A small toy drone holds its height with a pressure sensor on its flight board, and gusts from the rotors inside the body upset the reading. We need a piece that keeps moving air off the sensor but still lets the pressure through.

It sits on the flat board, centred on the sensor; keep an area of 5 x 3 mm there clear, adhesive included. From above, a rectangular collar of the canopy comes down to 2.1 mm over the board. The collar is 10 x 8 mm outside with a wall about 1 mm thick, and its height can vary by a few tenths. The piece must stay put on the board while the canopy is off. Indoor and dry outdoor use. 200,000 a year.

Pressure has to pass while draughts do not, so the material is soft open-cell foam: air seeps through the cells but cannot blow through. The collar closes the top, which leaves the cells as the only way in.

The piece is a plain frame, 12 x 10 mm, with a 6 x 4 mm window that keeps foam and adhesive off the sensor. The outline stands 1 mm outside the collar all round, so a slightly shifted canopy still lands on foam. The frame's sides are 3 mm wide under a wall of about 1 mm.

It is 3 mm thick and is squeezed to 2.1 mm. That 0.9 mm takes up the spread in the canopy's height without pushing hard on the board. The flat shape is cut from adhesive-backed sheet with a steel-rule die, and 0.8 mm corners suit the bent rule.

The model, in OpenSCAD:

```openscad
// Sensor foam. A frame round the barometer, so that its adhesive stays off the port.

$fn = 96;

FOAM = [12, 10, 3];
FOAM_WINDOW = [6, 4];
FOAM_R = 0.8;
eps = 0.01;

module around(w, h, r) {
    offset(r = r)
        square([w - 2 * r, h - 2 * r], center = true);
}

difference() {
    linear_extrude(height = FOAM[2])
        around(FOAM[0], FOAM[1], FOAM_R);
    translate([0, 0, -eps])
        linear_extrude(height = FOAM[2] + 2 * eps)
            around(FOAM_WINDOW[0], FOAM_WINDOW[1], FOAM_R);
}
```
